In a blowtorch's burner, petrol boils in a blind channel under the flame. This part makes it run to the channel's hot front and back. Distances are forward from the end face of the valve body's spigot, which closes the channel's rear.

- Channel: 5 mm bore, closed by a plug at 50.5 mm.
- Petrol enters from below at 10 mm, through a 4 mm port.
- Vapour leaves through a 2.8 mm passage in the spigot. The passage may be opened out up to 8 mm deep to hold this part.
- Vapour must not take a short cut from port to passage.
- The jet downstream is 0.5 mm.
- The burner runs at about 350 °C.
- 4,000 a year.

A thin tube inside the channel gives two paths in one bore: out along the hot wall, back through the middle. I choose stock brass tube, 3 mm outside with a 0.5 mm wall, cut to length and deburred.

The ring around it has 12.6 mm², the same as the 4 mm port, so the liner does not throttle the petrol. Its 2 mm bore has 3.1 mm², sixteen times the jet.

It is 54 mm long. Of that, 8 mm sit in the spigot, silver brazed, because soft solder would melt at 350 °C. The braze also closes the short cut. The other 46 mm reach forward and stop 4.5 mm before the plug, which leaves ample room for the flow to turn. Petrol therefore travels 36 mm along the hot wall before it can return.

The part in FreeCAD (millimetres):

```python
"""Vein liner."""

import FreeCAD as App
import Part
from FreeCAD import Vector

LINER_D = 3
LINER_T = 0.5
LINER_L = 54

inside = LINER_D - 2 * LINER_T

outer = Part.makeCylinder(LINER_D / 2, LINER_L)
bore = Part.makeCylinder(inside / 2, LINER_L)

result = outer.cut(bore)
Part.show(result)
```
